Please design the cover over the three AA cells in a toy robot's back. Take the middle of the opening on the outer back face as datum, with depth measured inward.

The shell has a recess 59.3 mm wide, 46.9 high and 1.6 deep. In its floor the battery bay opens, 56.9 wide and 44.5 high; from 4.6 deep, guides for the contacts narrow it to 52.4. Above it, at x = ±20, two slots 6.6 wide run up behind a ledge whose inner face is 1.5 deep; they end 25.8 above the datum. Below it, at x = ±17 and 26.5 down, two round pockets, 7.7 across and 4.2 deep, open into the recess by necks 7.9 wide and 1.6 deep, and into the bay by gaps 4.4 wide and 4.2 deep. Under each, a hole for a 2.3 mm thread starts 9.1 deep.

The cells lie crosswise, 14.3 across at 14.6 pitch, the middle one at the datum's height. Their backs are 2.45 deep.

Only a tool may open the cover, and its fasteners must stay with it. The toy is dropped from 850 mm with 69 g of cells behind the cover. We need 100,000 a year.

Two tabs hook behind the ledge, so only the lower edge needs screws. The tabs are 6 mm wide and 1.5 thick, and reach 2 mm past the top edge.

The plate is ABS, moulded 1.6 mm thick at its rim to lie flush. In a drop the cells strike it from inside, so it needs depth, and the round cells leave room for that between them. Two ribs run there, 3.5 mm deeper than the rim, and a third along the lower edge.

The door is held only at top and bottom, and the deep ribs run from side to side, so the plate alone spans the 51 mm between tabs and screws. If the toy stops within 3 mm, the cells push with 0.58 J / 3 mm = 190 N and bend the plate at the middle cell with 1500 N mm. A plate 1.6 mm thick throughout, with 59 × 1.6² / 6 = 25 mm³, would see 60 MPa, and ABS yields at about 40. So the plate grows inward to 2.25 mm over the cells, 55 mm wide and from the lower rib to 3 mm below the top edge; with 55 × 2.25² / 6 = 46 mm³ it sees 32 MPa. There it stops 0.2 mm short of the cells and keeps them down. A web 1.5 mm wide and 2.6 deep ties each lug to the lower rib, so that the thin rim doesn't carry the screws' pull alone.

At each screw a lug, 7.4 mm across and 4.2 deep, fills its pocket. A well sinks the screw's head. From below, a 4.6 mm recess takes a small E-clip on the screw's neck. The 1.5 mm floor between head and clip keeps the screw in the door. Wells and recesses open along the mould's pull, so no slides are needed.

The model, in CadQuery:

```python
"""Battery door, where it sits in the robot: x across, y toward the back, z up. The brief's datum is at x = 0, y = 30, z = 55.8."""

import math
import cadquery as cq

WALL = 1.5
RIB = 1.0
DRAFT = 1.0
RIB_DRAFT = 0.55
SCREW_HEAD_H = 1.9
NECK_CLIP_D = 4
CLEAR_D = 2.6
WELL_D = 4.9
BACK_Y = 30
CELL_D = 14.3
CELL_PITCH, BAY_Z, BAY_FLOOR_Y = 14.6, 55.8, 13.2
BAY_HALF_W, BAY_HALF_H = 28.2, 22
CELL_Y = BAY_FLOOR_Y + CELL_D / 2 + 0.05
DOOR_T = 1.6
DOOR_LAP = 1.3
DOOR_TAB_X, DOOR_TAB_W, DOOR_TAB_L = 20, 6, 2
DOOR_RIB_X, DOOR_RIB_H = 25.5, 3.5
DOOR_PAD_X = 27.5  # the plate is thicker over the cells
DOOR_SCREW, DOOR_LUG_D, DOOR_LUG_DEPTH = (17, 29.3), 7.4, 4.2  # on each side
DOOR_SEAT_Y = BACK_Y - SCREW_HEAD_H - 0.1


def tan(degrees):
    return math.tan(math.radians(degrees))


def station(y, x=0, z=0):
    """The sketch plane across y, with x across and z up. It extrudes toward the front."""
    return cq.Workplane("XZ", origin=(x, y, z))


DOOR_Y, DOOR_TOP_Z = BACK_Y - DOOR_T, BAY_Z + BAY_HALF_H + DOOR_LAP
DOOR_SCREWS, DOOR_LUG_Y = [DOOR_SCREW, (-DOOR_SCREW[0], DOOR_SCREW[1])], BACK_Y - DOOR_LUG_DEPTH
LOW_RIB_Z = BAY_Z - BAY_HALF_H + 0.8

plate = (
    cq.Sketch()
    .rect(2 * (BAY_HALF_W + DOOR_LAP), 2 * (BAY_HALF_H + DOOR_LAP))
    .vertices()
    .fillet(2)
)
door = station(BACK_Y, z=BAY_Z).placeSketch(plate).extrude(DOOR_T, taper=DRAFT)

# the plate reaches down around each screw
lug_low, lug_high = DOOR_SCREW[1] - DOOR_LUG_D / 2 - 0.05, BAY_Z - BAY_HALF_H + 1 + 0.05
lug = (
    cq.Sketch()
    .rect(DOOR_LUG_D + 2 * 0.05, lug_high - lug_low)
    .vertices("<Y")
    .fillet(3.5 + 0.05)
)
for x, _ in DOOR_SCREWS:
    door = door.union(
        station(BACK_Y, x, (lug_low + lug_high) / 2).placeSketch(lug).extrude(DOOR_T, taper=DRAFT)
    )

tab_low, tab_high = DOOR_TOP_Z - 3.5, DOOR_TOP_Z + DOOR_TAB_L
door = door.union(
    station(DOOR_Y, z=(tab_low + tab_high) / 2)
    .pushPoints([(-DOOR_TAB_X, 0), (DOOR_TAB_X, 0)])
    .rect(DOOR_TAB_W, tab_high - tab_low)
    .extrude(WALL, taper=DRAFT)
)

# takes the cells' blow in a drop, and keeps them down
pad_high = DOOR_TOP_Z - 3
door = door.union(
    station(DOOR_Y, z=(LOW_RIB_Z + pad_high) / 2)
    .rect(2 * DOOR_PAD_X, pad_high - LOW_RIB_Z)
    .extrude(DOOR_Y - (CELL_Y + CELL_D / 2 + 0.2), taper=DRAFT)
)

# deep ribs along the lower edge and between the cells, RIB thick at their tips
rib_spread = 2 * DOOR_RIB_H * tan(RIB_DRAFT)
door = door.union(
    station(DOOR_Y)
    .pushPoints([(0, z) for z in (LOW_RIB_Z, BAY_Z - CELL_PITCH / 2, BAY_Z + CELL_PITCH / 2)])
    .rect(2 * DOOR_RIB_X + rib_spread, RIB + rib_spread)
    .extrude(DOOR_RIB_H, taper=RIB_DRAFT)
)

# an E-clip on its neck keeps each screw in the door; it lies in a recess under the lug
door = door.union(
    station(DOOR_Y)
    .pushPoints(DOOR_SCREWS)
    .circle(DOOR_LUG_D / 2)
    .extrude(DOOR_Y - DOOR_LUG_Y, taper=DRAFT)
)
# a web ties the lug to the lower rib
door = door.union(
    station(DOOR_Y)
    .pushPoints([(x, (z + LOW_RIB_Z) / 2) for x, z in DOOR_SCREWS])
    .rect(WALL, LOW_RIB_Z - DOOR_SCREW[1])
    .extrude(DOOR_Y - DOOR_LUG_Y, taper=DRAFT)
)

well_depth = BACK_Y - DOOR_SEAT_Y
door = door.cut(
    station(BACK_Y)
    .pushPoints(DOOR_SCREWS)
    .circle(WELL_D / 2 + well_depth * tan(DRAFT))
    .extrude(well_depth, taper=DRAFT)
)
door = door.cut(
    station(BACK_Y)
    .pushPoints(DOOR_SCREWS)
    .circle(CLEAR_D / 2)
    .extrude(DOOR_LUG_DEPTH)
)
door = door.cut(
    station(DOOR_SEAT_Y - WALL)
    .pushPoints(DOOR_SCREWS)
    .circle((NECK_CLIP_D + 0.6) / 2)
    .extrude(DOOR_SEAT_Y - WALL - DOOR_LUG_Y, taper=-DRAFT)
)

result = door
```
